Behind the roller brush of a pool-cleaning robot we need a low lip, so that water drawn to the suction slot further back passes close to the floor. Measure x forward from the robot's mid-length and z up from the pool floor. Two chassis bosses, 7.4 mm across, end at x = 93, y = ±104, z = 22; each has a 2.9 mm pilot hole 19 mm deep. The lip should reach down to z = 9 over about 200 mm of width. The brush turns about x = 147, z = 39, with a radius of 40 mm; keep 5 mm clear of it. Behind you the chassis rises from x = 84, z = 17.5 to x = 102, z = 64, and its cheeks stand at y = ±120. The stream pushes with up to 6 N, spread along the lip. Chlorinated water; 30,000 a year.

This is a long, lightly loaded strip held at two points, so I mould it in ABS as an angle section. A 2.5 mm plate lies against the bosses. It is 13 mm deep along its whole length. The lip hangs from its front, 2.2 mm thick at the root, and ends 13 mm under the boss faces, at z = 9. It has 1° of draft each side.

The 6 N over 208 mm bends it by 6 × 208/8 = 156 N mm. The plate alone has 2.5 × 13²/6 = 70 mm³ in that direction, so it sees 2.2 MPa, which ABS bears easily. The front edge stays 9 mm from the brush. Two 3.8 mm holes take 3.5 mm thread-forming screws from below.

The plate's depth keeps the water low. At the height of the boss faces the chassis is at x = 84 + 18 × 4.5/46.5 = 85.7, and the plate reaches back to x = 88, which leaves a slot of 2 mm. If it were only 7 mm deep between the screws, it would end at x = 94; a slot of 8 mm would stay open behind it, nearly as much as the 9 mm under the lip, and water could pass over the strip.

CAD program (CadQuery, mm):

```python
"""Brush strip. x and y are the brief's; z is 0 at the boss faces, 22 above the pool floor."""

import cadquery as cq

WALL = 2.5
STRIP_SCREW = (93, 104)

x, y = STRIP_SCREW

strip = (
    cq.Workplane("XY")
    .center(x + 1.5, 0)
    .rect(13, 2 * (y + 6))  # its rear edge stays 2 from the chassis, so that little water passes over it
    .extrude(-WALL)
    .edges("|Z")
    .fillet(5)
)

blade = (
    cq.Workplane("XY", origin=(0, 0, -1))
    .center(x + 6.4, 0)
    .rect(2.2, 2 * (y - 2))
    .extrude(-12, taper=1)
)

screw_holes = (
    cq.Workplane("XY", origin=(0, 0, 1))
    .pushPoints([(x, y), (x, -y)])
    .circle(3.8 / 2)
    .extrude(-4)
)

result = strip.union(blade).cut(screw_holes)
```
